Two needle valves in a prosthetic knee meter air, each in one direction only. Design the replaceable seat that both share. Datum: the edge where a 4.5 mm bore narrows to a 4 mm airway; up is toward the needle. The bore is threaded M5 × 0.5 from 5 to 17.9 mm up. The needle tapers by 3° a side, from 1.38 to 1.85 mm, and should shut 9 mm up; its thicker part comes down to 12.3 mm.

The seat must also hold a 2 mm ball and its 2 mm spring, in 4.5 mm of length, with either on top, so that one design serves both flow directions. A brass ring, 2.52 mm across and 2 mm high with a 1.5 mm hole, closes that space from below. Allow for 12 bar. It must come out with a hex key. 800 a year.

Making the seat a cartridge means it can be filled and leak-tested on the bench. I turn it from C360 brass, which cuts cleanly in such small bores and lets the cone bed onto the airway's edge.

A 60° cone at the foot seals on that edge, so no gasket is needed. Above it a 4.3 mm body passes the threaded bore, and 5 mm of M5 × 0.5 thread at the top pulls the cone down. The whole is 11.8 mm long and ends 0.8 mm below the needle's thicker part.

A 2.5 mm chamber opens from below. The ring room around the ball is 1.8 mm², the same as the 1.5 mm orifice, so the ball doesn't throttle the air. The ball can close on the orifice from below or on the ring from above. The orifice's upper edge, 9 mm up, meets the needle. A 2.5 mm hex socket opens above it.

CAD program (FreeCAD, mm):

```python
"""Valve seat."""

import FreeCAD as App
import Part
from FreeCAD import Vector
from math import cos, pi, radians, sin, tan

VALVE_THREAD_D = 5
AIRWAY_D = 4
SEAT_TOP, SEAT_THREAD, SEAT_D, SEAT_TIP_D, SEAT_CONE = 11.5, 5, 4.3, 3.7, 60  # screw-in cartridge; its cone seals on the airway's edge
ORIFICE_D, ORIFICE_TOP, CHAMBER_D, CHAMBER_LENGTH, SEAT_RING_H = 1.5, 9, 2.5, 4.5, 2
VALVE_KEY = 2.5


def cone_rise(inner, outer, angle):
    """Length of a cone of that whole angle between two diameters."""
    return (outer - inner) / 2 / tan(radians(angle / 2))


SEAT_FOOT = -cone_rise(SEAT_TIP_D, AIRWAY_D, SEAT_CONE)
CHAMBER_TOP = SEAT_FOOT + SEAT_RING_H + CHAMBER_LENGTH

Z = Vector(0, 0, 1)


def half_section(outline):
    """The half section of a turned piece from its (diameter, z) outline."""
    points = [(0, outline[0][1]), *[(d / 2, z) for d, z in outline], (0, outline[-1][1])]
    points = [Vector(x, 0, z) for x, z in points]
    return Part.Face(Part.makePolygon(points + points[:1]))


def chamfered(d, foot, top, edge):
    return [(d - 2 * edge, foot), (d, foot + edge), (d, top - edge), (d - 2 * edge, top)]


def key_socket(top, across, depth):
    radius = across / 2 / cos(pi / 6)
    corners = [Vector(radius * cos(i * pi / 3), radius * sin(i * pi / 3), top) for i in range(6)]
    hexagon = Part.Face(Part.makePolygon(corners + corners[:1]))
    return hexagon.extrude(Z * -depth)


VALVE_SEAT = [(SEAT_TIP_D, SEAT_FOOT), (SEAT_D, cone_rise(AIRWAY_D, SEAT_D, SEAT_CONE)), *chamfered(VALVE_THREAD_D, SEAT_TOP - SEAT_THREAD, SEAT_TOP, (VALVE_THREAD_D - SEAT_D) / 2)]
KEY_PLAY, CHIP_ROOM = 0.02, 0.6  # of a broached key socket


def broached_socket(seat, top, across, depth):
    drilled = Part.makeCylinder(across / 2, depth + CHIP_ROOM, Z * (top - depth - CHIP_ROOM))
    return seat.cut(drilled).cut(key_socket(top, across + KEY_PLAY, depth))


def make_valve_seat():
    seat = half_section(VALVE_SEAT).revolve(Vector(0, 0, 0), Z, 360)
    seat = seat.cut(Part.makeCylinder(CHAMBER_D / 2, CHAMBER_TOP - SEAT_FOOT, Z * SEAT_FOOT))
    seat = seat.cut(Part.makeCylinder(ORIFICE_D / 2, SEAT_TOP - SEAT_FOOT, Z * SEAT_FOOT))
    return broached_socket(seat, SEAT_TOP, VALVE_KEY, SEAT_TOP - ORIFICE_TOP - CHIP_ROOM)


result = make_valve_seat()
Part.show(result)
```
